Two of these, ten a year, face each other in a robotic hand's forearm and push or pull the ends of a coil spring, 28 mm outside with 2.4 mm wire, over a 46 mm stroke. From the spring's axis, each slides on 4 mm rods at x ±8, z 24 mm, is drawn by a cord at (4.9, 4) with 142 N, or 173 N at a stall, and lets the other's cord pass at (−4.9, 4) and two return runs at x ±4.9, z −6 to −8; both ends of its own cord are looped there round a 3 × 14 mm pin. Six tendons leave the spring at 0, 30, 120, 180, 240 and 300° from x and pass outside its coils; one carriage homes with its back on a 3 mm wide keel at z 0 to 8, the other with its spring side on a floor stop that reaches z −19 and on collars on the rods.

The cord pulls 6.3 mm off the spring's axis, so the carriage tries to tilt, and a short one would bind. I give one rod a sleeve that makes the bore 47 mm long. At 142 N its ends press with 142 × 6.3 / 47 = 19 N each. A bore as long as the 10 mm plate alone would see about 90 N. The second rod runs in a slot and only stops rotation, so the rods needn't be perfectly spaced.

The spring rests on three spokes at 90, 210 and 330°, at least 30° from every tendon. Lugs centre it from inside, and pairs of 1.5 mm holes let its end coil be lashed on, so that it can also be pulled.

Windows and notches pass the cords. The pin is glued into a vertical hole, which is 0.1 mm wider and open below. A toe reaches down to z −24 to meet the floor stop. The same shape serves at both ends.

All this suits sintered nylon, which slides well on greased steel. The sleeve's bore is reamed.

CAD program (FreeCAD, mm):

```python
"""Carriage. The spring is bound to three spokes on its face y = 0, and the tendons pass between them. Both ends of its drive cord have spliced eyes,
round a steel pin across one window; the other carriage's cord passes the second. The one that homes on the collars and the floor stop meets them above and below the cord, with its head and its toe."""

import math
import FreeCAD as App
import Part
from FreeCAD import Vector

FIT = 0.2
GLUE = 0.1
SPRING_D = 28
SPRING_WIRE = 2.4
SHUTTLE_EYE = 1.5
ROD_D = 4
ROD_X = 8
ROD_Z = 24
CARRIAGE_T, HUB_D, HUB_NOTCH, SPOKE_W, SPOKE_L, SLEEVE_D, SLEEVE_OUT, PILOT_L, PILOT_WALL = 10, 23, 5, 6, 18, 8, 37, 5, 2
NECK_W, TOE_Z, CARRIAGE_ROUND = 14, -24, 0.9  # the carriage's web up to the rods, and its toe
SPOKES, LASHING_R = (90, 210, 330), (8.5, 15.5)  # degrees, and radii of the holes that bind the spring's end coil
CORD_X, CORD_Z, CORD_WINDOW, CORD_PIN = 4.9, 4, (5.2, 3), (3, 14)  # the drive cords run inside the spring, next to its axis
SIDES = (-1, 1)


def polar(r, angle, about=(0, 0)):
    a = math.radians(angle)
    return Vector(about[0] + r * math.cos(a), 0, about[1] + r * math.sin(a))


def boss(d, start, end):
    """A round boss from one point to another."""
    run = end - start
    return Part.makeCylinder(d / 2, run.Length, start, run)


def line(start, end):
    return Part.LineSegment(start, end).toShape()


def arc(start, mid, end):
    return Part.Arc(start, mid, end).toShape()


def plate(edges):
    """The carriage's thickness of an outline on y = 0."""
    return Part.Face(Part.Wire(edges)).extrude(Vector(0, -CARRIAGE_T, 0))


def rounded_bar(w, h, r, x, z):
    """A plate with round corners, centred on x, z; a slot if r is half its height."""
    a, b = w / 2 - r, h / 2 - r
    corners = [(x + a, z + b), (x - a, z + b), (x - a, z - b), (x + a, z - b)]
    edges = []
    for i, corner in enumerate(corners):
        start, mid, end = [polar(r, 90 * i + t, corner) for t in (0, 45, 90)]
        edges.append(arc(start, mid, end))
        following = polar(r, 90 * i + 90, corners[(i + 1) % 4])
        if (following - end).Length > 1e-6:
            edges.append(line(end, following))
    return plate(edges)


def turned(shape, angle):
    """Turn a shape from +x towards +z."""
    return shape.rotated(Vector(0, 0, 0), Vector(0, -1, 0), angle)


pilot = SPRING_D / 2 - SPRING_WIRE - FIT

# toe, neck and head in one outline; the sleeve rounds the head's end at +x
n, t, r = NECK_W / 2, SPOKE_W / 2, CARRIAGE_ROUND
low, top = ROD_Z - SLEEVE_D / 2, ROD_Z + SLEEVE_D / 2
web = plate([
    Part.makePolygon([Vector(-n, 0, low - r), Vector(-n, 0, 0), Vector(-t, 0, 0), Vector(-t, 0, TOE_Z + 1)]),
    arc(Vector(-t, 0, TOE_Z + 1), polar(1, 225, (-t + 1, TOE_Z + 1)), Vector(-t + 1, 0, TOE_Z)),
    line(Vector(-t + 1, 0, TOE_Z), Vector(t - 1, 0, TOE_Z)),
    arc(Vector(t - 1, 0, TOE_Z), polar(1, 315, (t - 1, TOE_Z + 1)), Vector(t, 0, TOE_Z + 1)),
    Part.makePolygon([Vector(t, 0, TOE_Z + 1), Vector(t, 0, 0), Vector(n, 0, 0), Vector(n, 0, low - r)]),
    arc(Vector(n, 0, low - r), polar(r, 135, (n + r, low - r)), Vector(n + r, 0, low)),
    Part.makePolygon([Vector(n + r, 0, low), Vector(ROD_X, 0, low), Vector(ROD_X, 0, top), Vector(-ROD_X, 0, top)]),
    arc(Vector(-ROD_X, 0, top), Vector(-ROD_X - SLEEVE_D / 2, 0, ROD_Z), Vector(-ROD_X, 0, low)),
    line(Vector(-ROD_X, 0, low), Vector(-n - r, 0, low)),
    arc(Vector(-n - r, 0, low), polar(r, 45, (-n - r, low - r)), Vector(-n, 0, low - r)),
])
hub = turned(boss(HUB_D, Vector(0, -CARRIAGE_T, 0), Vector(0, 0, 0)), 90)  # its seam lies inside the web
spokes = [turned(rounded_bar(SPOKE_L, SPOKE_W, 1, SPOKE_L / 2, 0), a) for a in SPOKES[1:]]  # the neck covers the first
sleeve = boss(SLEEVE_D, Vector(ROD_X, -CARRIAGE_T, ROD_Z), Vector(ROD_X, SLEEVE_OUT, ROD_Z))
carriage = web.multiFuse([hub, sleeve] + spokes).removeSplitter()

cuts = []
for s in SIDES:
    # the cords' lower runs pass on both sides of the toe
    notch_w = 2 * CORD_X - SPOKE_W
    cuts.append(rounded_bar(notch_w, HUB_D / 2, notch_w / 2, s * CORD_X, -HUB_NOTCH - HUB_D / 4))
    cuts.append(rounded_bar(*CORD_WINDOW, 1, s * CORD_X, CORD_Z))
# the second rod only keeps it from turning
rod_slot = ROD_D + 2 * FIT
cuts.append(rounded_bar(0.6 + rod_slot, rod_slot, rod_slot / 2, -ROD_X, ROD_Z))
for radius in LASHING_R:
    for a in SPOKES:
        p = polar(radius, a)
        cuts.append(boss(SHUTTLE_EYE, p - Vector(0, CARRIAGE_T, 0), p))
d, length = CORD_PIN
cuts.append(boss(d + GLUE, *[Vector(CORD_X, -CARRIAGE_T / 2, z) for z in (TOE_Z, length - HUB_NOTCH)]))
cuts.append(boss(ROD_D + FIT / 2, Vector(ROD_X, -CARRIAGE_T, ROD_Z), Vector(ROD_X, SLEEVE_OUT, ROD_Z)))
for c in cuts:
    carriage = carriage.cut(c)

# pads that centre the spring's end coil
pilot_round = boss(2 * pilot, Vector(0, 0, 0), Vector(0, PILOT_L, 0))
pad = Part.makeBox(2 * PILOT_WALL, PILOT_L, SPOKE_W, Vector(pilot - PILOT_WALL, 0, -SPOKE_W / 2))
pads = [turned(pad, a).common(pilot_round) for a in SPOKES]

result = carriage.multiFuse(pads).removeSplitter()
Part.show(result)
```
